The upper shell of a drone's grain spreader hangs the whole unit on the hopper. Datum: the disc's axis and the top of the spreader's floor.
- Hopper spigot: 114 mm outside, end at height 34.6. Three hand-turned M5 screws enter it at height 47, at 60, 180 and 300 degrees.
- The hopper widens above height 67.
- Grain falls from the spigot to windows that reach a radius of 60.5. A turning plate, 3.2 mm thick, covers them. Its toothed rim runs from radius 63 to 69 and up to height 8, and must stay free of grain as small as 0.5 mm.
- A servo on its plate and a 42 mm motor (axis at x = 135) stand on the floor, up to 48.5 high and within 38.5 mm of the x axis.
- Two cables come in through the roof over the drives, at (140, 0) and (118, -27), each in a grommet for a 10 mm hole in a 2.5 mm wall.
- Floor screws: (±43, ±74), (-86, 0), (156, ±35).
- Spreader and grain pull down with 200 N in a landing. Rain, salt; 3,000 a year.

Three things meet here: a collar for the spigot, a chute for the grain and a cover for the drives. One moulding in glass-filled nylon does all three, with most walls about 2.5 mm thick.

The collar has 0.45 mm of room round the spigot. Each thumb screw carries 200 / 3 = 67 N and is undone often, so it needs a metal thread. Pads thicken the collar to about 6 mm there, enough for a brass insert 5.8 mm long.

Inside, a thin sleeve leads the grain down and ends 3.5 mm above the floor. That leaves 0.3 mm over the turning plate, less than the smallest grain, and the teeth run outside the sleeve. A ribbed cone carries the pull from the collar out to the floor's screws, and a box roofs the motor and servo.

Every wall is drafted along the axis, so two mould plates suffice. The box's core must draw past the sleeve, which leaves the collar 5.5 mm thick where it closes the box. That arc cools last and may pull the bore out of round, so gauge the bore of the first mouldings there. The insert holes are drilled afterwards.

CAD program (build123d, mm):

```python
"""Spreader housing. A collar for the hopper's spigot, a throat down to the gate (the turning plate), a ribbed cone, and the box over motor and servo.
The z axis is the disc's, and the top of the spreader's floor lies at z = 149."""

import math
from build123d import *

DRAFT = 0.6
WALL = 3
HEAD_R = 1.2
RIB_R = 0.8
SPIGOT_D = 114
SPIGOT_Z = 183
LOCK_Z, LOCK_FACE, LOCK_ANGLES, LOCK_INSERT = 196, 63.5, (60, 180, 300), 6
DRUM_D = 184
SHROUD_TOP = 146
GATE_DECK_TOP = SHROUD_TOP + WALL
HEAD_TOP = 207
MOTOR_X = 135
MOTOR_BOX = [(20, -51), (172, -51), (172, 51), (20, 51)]
HEAD_SCREWS = [(43, 74), (-43, 74), (-86, 0), (-43, -74), (43, -74), (156, -35), (156, 35)]
HEAD_GROMMETS = [(MOTOR_X + 5, 0), (118, -27)]
ADD = Mode.ADD
CUT = Mode.SUBTRACT
ASIDE = Mode.PRIVATE
XY = Plane.XY


def tan(angle):
    return math.tan(math.radians(angle))


def polar(radius, angle, centre=(0, 0)):
    return (centre[0] + radius * math.cos(math.radians(angle)), centre[1] + radius * math.sin(math.radians(angle)))


def rect(x0, x1, y0, y1):
    return [(x0, y0), (x1, y0), (x1, y1), (x0, y1)]


def anticlockwise(points):
    area = sum(a[0] * b[1] - a[1] * b[0] for a, b in zip(points, points[1:] + points[:1]))
    return points if area > 0 else points[::-1]


def sketch(plane, points, radius=0):
    with BuildSketch(plane) as outline:
        Polygon(*anticlockwise(points), align=None)
        if radius:
            fillet(outline.vertices(), radius)
    return outline.sketch


def pad(plane, points, start, end, draft=DRAFT, radius=0, mode=ADD):
    """An outline extruded from start to end above the plane, narrowing by the draft."""
    base = Plane(plane.offset(start).origin, z_dir=plane.z_dir * (end - start))
    block = extrude(sketch(plane.offset(start), points, radius), abs(end - start), dir=base.z_dir, mode=ASIDE).solid()
    if draft:
        block = block.draft([face for face in block.faces() if abs(face.normal_at().dot(base.z_dir)) < 0.5], base, draft)
    return block if mode == ASIDE else add(block, mode=mode)


def turned(plane, profile, at=(0, 0), mode=ADD, start=0, arc=360):
    """A (radius, height) profile revolved about the plane's normal."""
    centre = plane.from_local_coords((*at, 0))
    spoke = plane.x_dir.rotate(Axis((0, 0, 0), plane.z_dir), start)
    section = sketch(Plane(centre, spoke, spoke.cross(plane.z_dir)), profile)
    return revolve(section, Axis(centre, plane.z_dir), arc, mode=mode)


def post(plane, spots, diameter, start, end, draft=DRAFT, mode=ADD):
    """Round bosses, narrowing from start to end by the draft."""
    profile = [(0, start), (diameter / 2, start), (diameter / 2 - abs(end - start) * tan(draft), end), (0, end)]
    bosses = [turned(plane, profile, spot, ASIDE) for spot in spots]
    return bosses if mode == ASIDE else add(bosses, mode=mode)


def hole(plane, spots, diameter, mouth, floor, draft=0):
    return post(plane, spots, diameter, mouth, floor, draft, CUT)


def creases(part, least=3, inside=False):
    """The edges at which two faces meet at more than the least angle, or only the inside corners among them."""
    normals = {}
    for face in part.faces():
        for edge in face.edges():
            normals.setdefault(edge, []).append(face.normal_at(edge @ 0.5))
    return [edge for edge, pair in normals.items() if pair[0].get_angle(pair[-1]) > least and (not inside or pair[0].cross(pair[-1]).dot(edge % 0.5) < 0)]


def round_inside(builder, radius, where=lambda middle: True, least=30):
    """Fillets the inside corners of the piece as built so far; where chooses among them by their middles."""
    fillet([edge for edge in creases(builder.part, least, inside=True) if where(edge @ 0.5)], radius)


def head_plate(start, end):
    """The flange that lies on the floor and shares its outline: a drum, and the motor box beside it."""
    post(XY, [(0, 0)], DRUM_D, start, end, 1)
    pad(XY, MOTOR_BOX, start, end, 1, 42)


def housing_rooms():
    """The room for motor and servo, and the grain's way from the spigot down to the gate."""
    foot, bore = GATE_DECK_TOP, SPIGOT_D / 2 + 0.45
    box = pad(XY, rect(2.5, 161, -40, 40), foot, HEAD_TOP - 4.5, 1, 32.5, ASIDE)
    sleeve = turned(XY, [(0, foot + 3.5), (62.6, foot + 3.5), (62.9, 180.3), (63.2, HEAD_TOP), (0, HEAD_TOP)], mode=ASIDE)
    throat = turned(XY, [(0, foot), (78.5, foot), (78.3, 156.3), (68.5, 178.5), (62.9, 180.3), (62.6, foot + 3.5), (60.7, foot + 3.5), (60.4, 180.6),
                         (54.5, 181), (54.5, SPIGOT_Z), (bore, SPIGOT_Z), (bore + 0.25, HEAD_TOP - 1), (bore + 1, HEAD_TOP), (0, HEAD_TOP)], mode=ASIDE)
    return box.cut(sleeve), throat


drilled = True

foot = GATE_DECK_TOP
with BuildPart() as housing:
    head_plate(foot, foot + 2.5)
    turned(XY, [(0, foot), (81, foot), (80.8, 157), (70, 181), (60.6, SPIGOT_Z), (60.2, HEAD_TOP), (0, HEAD_TOP)])
    pad(XY, rect(0, 163.5, -42.5, 42.5), foot, HEAD_TOP - 2, 1, 35)
    round_inside(housing, HEAD_R)
    for angle in (90, 150, 210, 270):
        rib = pad(XY.rotated((0, 0, angle)), rect(55, 85, -1.5, 1.5), foot, 188, mode=ASIDE)
        add(rib.split(Plane((*polar(85, angle), 158), z_dir=(*polar(24, angle), 14)), Keep.BOTTOM))
    for angle in LOCK_ANGLES:
        pad(XY.rotated((0, 0, angle)), rect(55, LOCK_FACE + 0.15, -5.5, 5.5), 181, HEAD_TOP - 2, radius=2)
    add([pad(XY, rect(x - 1.5, x + 1.5, -45.5, 45.5), foot, 196, mode=ASIDE) for x in range(88, 129, 8)])
    round_inside(housing, RIB_R)
    box, throat = housing_rooms()
    add(throat, mode=CUT)
    round_inside(housing, RIB_R, lambda middle: abs(middle.Z - SPIGOT_Z) < 0.01)
    round_inside(housing, HEAD_R, lambda middle: abs(middle.X) < 61)
    add(box, mode=CUT)
    round_inside(housing, HEAD_R, lambda middle: middle.Z > LOCK_Z)
    round_inside(housing, HEAD_R, lambda middle: middle.X < 0)
    hole(XY, HEAD_SCREWS, 3.2, foot, foot + 2.5)
    hole(XY, HEAD_GROMMETS, 10, HEAD_TOP - 5, HEAD_TOP)
    for angle in LOCK_ANGLES if drilled else ():
        hole(Plane((0, 0, LOCK_Z), z_dir=polar(1, angle)), [(0, 0)], LOCK_INSERT, 66, 55)

result = housing.part
```
